- Lower housing of an air gripper: contains a 32 mm piston at up to 7 bar and bolts to a robot wrist.
- Datum: centre of the base, z up, angles from +X.
- Wrist: boss 20 mm across, 1.2 mm high; M5 screws at 30, 150 and 270°, 3 mm pin at 180°, on a 44 mm circle.
- Upper housing, 54 mm across, from z 19: socket 37 mm wide, 8 mm deep; M4 × 20 screws from below at 90, 210 and 330°, pin reaching down to z 16 at 0°, same circle.
- Piston: stops at z 7.4, where its wear ring covers z 8.9 to 11.4.
- Fixed tube, 7.98 mm outside, 6 mm inside: foot at z 2.5.
- O-rings: 34.5 × 1.5 in the socket, 8 × 1.5 round the tube.
- M5 port at 290°, z 10, feeding under the piston.
- Switches for 4 mm slots at 60 and 120°, 2.9 mm wide, fitted from the side.
- 1,500 a year.

Nearly every surface is round about one axis, so the body is turned from 6061-T6 bar. Hard anodising gives the bore a surface that seals can run on.

A 36.89 mm spigot enters the socket by 7.8 mm, which leaves 0.2 mm at its end so that the seam closes first. Under its O-ring groove the wall is 1.3 mm: 0.7 MPa × 16 / 1.3 = 8.6 MPa.

The screw heads are sunk 7 mm. That keeps the base flat and leaves 8 mm of thread for the upper housing.

A straight drilling from the port would open onto the wear ring. Instead a 2 mm hole slants down at 18° into the corner of the floor.

The tube stands on a shoulder round the 6 mm passage, with its O-ring in a groove just above. The switch slots open outward through a 3.1 mm mouth, and a deeper flute at the foot lets the leads out above the wrist. A bevel 1 mm long leads the piston's seal into the bore.

CAD program (FreeCAD, mm):

```python
"""Cylinder body."""

import math
import FreeCAD as App
import Part
from FreeCAD import Vector

JAW_ANGLES = (270, 30, 150)
SCREW_ANGLES = (330, 90, 210)  # between the jaws
EDGE = 0.3  # general chamfer
SEAM_EDGE = 0.2
DRILL_POINT, JIG_DRILL_POINT = 140, 118
TAP_DRILL = {2.5: 2.05, 4: 3.3, 5: 4.2}
LEAD_IN, LEAD_RISE = 1, 0.4  # length and rise of the bevels that seals pass over
BODY_D = 54
CYLINDER_H = 19
BORE_D, FLOOR_H = 32, 7.4
SPIGOT_D, SPIGOT_H, SPIGOT_PLAY = 37, 7.8, 0.11
BODY_GROOVE_D, BODY_GROOVE_W, BODY_GROOVE_Z = 34.6, 2.1, 21.5
TUBE_SEAT_D, TUBE_SEAT_Z = 8.1, 2.5  # the centre tube stands on this shoulder
SEAT_GROOVE_D, SEAT_GROOVE_W, SEAT_GROOVE_Z = 10.4, 2, 4.4  # for the O-ring round the tube
RECESS_D, RECESS_DEPTH = 20.05, 1.5  # centres the wrist adapter, 20 H9 once anodised
BOLT_CIRCLE = 44
MOUNT_THREAD, MOUNT_TAPPED, MOUNT_DRILLED = 5, 10, 12.5  # 3 x M5 on PCD 44
SCREW_CLEAR = 4.5
SCREW_SINK_D, SCREW_SINK_DEPTH = 7.5, 7
PIN_DRILL = 2.8
PIN_ANGLE = 0
PIN_SLIP_D = 3.04  # H9 once anodised
PIN_REAMED, PIN_DRILLED = 5, 6.5
MOUNT_PIN_ANGLE = 180
SWITCH_ANGLES = (60, 120)
SWITCH_D, SWITCH_R = 4.2, 24.6  # 4 mm C-slot for cylinder switches
SWITCH_MOUTH_D, SWITCH_MOUTH_R = 8, 29.7  # the flute opens it 3.1 wide: drop-in switches, 2.9 wide, go into a mounted gripper
SWITCH_EXIT_R, SWITCH_EXIT_H = 28.2, 5  # a deeper flute lets the lead out above the wrist adapter
PORT_THREAD, PORT_Z = 5, 10
OPEN_PORT_ANGLE = 290
SPOT_D, SPOT_DEPTH, PORT_EDGE = 10, 1, 0.1
PORT_TAPPED, PORT_DRILLED = 5, 6.3
AIR_D = 2  # all air drillings
OPEN_AIR_Z, OPEN_AIR_DIP, OPEN_AIR_L = 10.9, 18, 13  # slants from the port's mouth into the floor's corner, under the wear ring
PASSAGE_D = 6
SPOT_R = BODY_D / 2 - SPOT_DEPTH


def polar(radius, angle, z=0):
    return Vector(radius * math.cos(math.radians(angle)), radius * math.sin(math.radians(angle)), z)


def point_length(d, point=DRILL_POINT):
    return d / 2 / math.tan(math.radians(point / 2))


def from_below(radius, angles, z=0):
    """Mouths of holes that are drilled upward."""
    return [App.Placement(polar(radius, angle, z), App.Rotation(Vector(1, 0, 0), 180)) for angle in angles]


def turned(*outline):
    """A solid of revolution from (radius, z) corners."""
    points = [Vector(x, 0, z) for x, z in outline]
    face = Part.Face(Part.makePolygon(points + points[:1]))
    return face.revolve(Vector(0, 0, 0), Vector(0, 0, 1), 360)


def ring(inner_d, outer_d, z, width):
    return turned((inner_d / 2, z), (outer_d / 2, z), (outer_d / 2, z + width), (inner_d / 2, z + width))


def drilled(d, depth, point=DRILL_POINT):
    """A drilled hole below z = 0, with its point."""
    return turned((0, 0), (d / 2, 0), (d / 2, -depth), (0, -depth - point_length(d, point)))


def finished(d, depth, drill_d, drill_depth, edge=SEAM_EDGE):
    """A tapped or reamed hole below z = 0, with its countersink and the drilling beyond it."""
    return turned((0, 0), (d / 2 + edge, 0), (d / 2, -edge), (d / 2, -depth), (drill_d / 2, -depth),
                  (drill_d / 2, -drill_depth), (0, -drill_depth - point_length(drill_d)))


def port(angle):
    """Spot face and M5 thread."""
    mouth = App.Placement(polar(SPOT_R, angle, PORT_Z), App.Rotation(Vector(0, 0, 1), polar(1, angle)))
    spot = Part.makeCylinder(SPOT_D / 2, 2 * SPOT_DEPTH)
    thread = finished(PORT_THREAD, PORT_TAPPED, TAP_DRILL[PORT_THREAD], PORT_DRILLED, edge=PORT_EDGE)
    return spot.fuse(thread).transformed(mouth.toMatrix())


def open_air_mouth():
    """Where the slanted air drilling passes the lower port's spot face; z points out along it."""
    outward = polar(1, OPEN_PORT_ANGLE, math.tan(math.radians(OPEN_AIR_DIP)))
    return App.Placement(polar(SPOT_R, OPEN_PORT_ANGLE, OPEN_AIR_Z), App.Rotation(Vector(0, 0, 1), outward))


def switch_slots(length):
    """Two C-slots, open to the outside, from z = 0 upward."""
    slots = []
    for angle in SWITCH_ANGLES:
        slot = Part.makeCylinder(SWITCH_D / 2, length, polar(SWITCH_R, angle))
        mouth = Part.makeCylinder(SWITCH_MOUTH_D / 2, length, polar(SWITCH_MOUTH_R, angle))
        slots.append(slot.fuse(mouth))
    return slots


r, spigot, bore, seat, recess = BODY_D / 2, (SPIGOT_D - SPIGOT_PLAY) / 2, BORE_D / 2, TUBE_SEAT_D / 2, RECESS_D / 2
top = CYLINDER_H + SPIGOT_H
body = turned((recess + EDGE, 0), (r - EDGE, 0), (r, EDGE), (r, CYLINDER_H - SEAM_EDGE), (r - SEAM_EDGE, CYLINDER_H),
              (spigot, CYLINDER_H), (spigot, top - LEAD_IN), (spigot - LEAD_RISE, top),
              (bore + LEAD_RISE, top), (bore, top - LEAD_IN), (bore, FLOOR_H),
              (seat + EDGE, FLOOR_H), (seat, FLOOR_H - EDGE), (seat, TUBE_SEAT_Z), (PASSAGE_D / 2, TUBE_SEAT_Z),
              (PASSAGE_D / 2, RECESS_DEPTH), (recess, RECESS_DEPTH), (recess, EDGE))
body = body.cut(ring(BODY_GROOVE_D, SPIGOT_D, BODY_GROOVE_Z, BODY_GROOVE_W))
body = body.cut(ring(0, SEAT_GROOVE_D, SEAT_GROOVE_Z, SEAT_GROOVE_W))
# body screws, sunk into the base
for angle in SCREW_ANGLES:
    mouth = polar(BOLT_CIRCLE / 2, angle)
    body = body.cut(Part.makeCylinder(SCREW_CLEAR / 2, top, mouth))
    body = body.cut(Part.makeCylinder(SCREW_SINK_D / 2, SCREW_SINK_DEPTH, mouth))
# mounting face
mount_hole = finished(MOUNT_THREAD, MOUNT_TAPPED, TAP_DRILL[MOUNT_THREAD], MOUNT_DRILLED)
for mouth in from_below(BOLT_CIRCLE / 2, JAW_ANGLES):
    body = body.cut(mount_hole.transformed(mouth.toMatrix()))
# pin holes toward the wrist adapter and toward the guide body
pin_hole = finished(PIN_SLIP_D, PIN_REAMED, PIN_DRILL, PIN_DRILLED)
for mouth in from_below(BOLT_CIRCLE / 2, [MOUNT_PIN_ANGLE]):
    body = body.cut(pin_hole.transformed(mouth.toMatrix()))
body = body.cut(pin_hole.translated(polar(BOLT_CIRCLE / 2, PIN_ANGLE, CYLINDER_H)))
for slot in switch_slots(CYLINDER_H):
    body = body.cut(slot)
for angle in SWITCH_ANGLES:
    body = body.cut(Part.makeCylinder(SWITCH_MOUTH_D / 2, SWITCH_EXIT_H, polar(SWITCH_EXIT_R, angle)))
body = body.cut(port(OPEN_PORT_ANGLE))
open_air = drilled(AIR_D, OPEN_AIR_L, point=JIG_DRILL_POINT)
body = body.cut(open_air.transformed(open_air_mouth().toMatrix()))

result = body.removeSplitter()
Part.show(result)
```
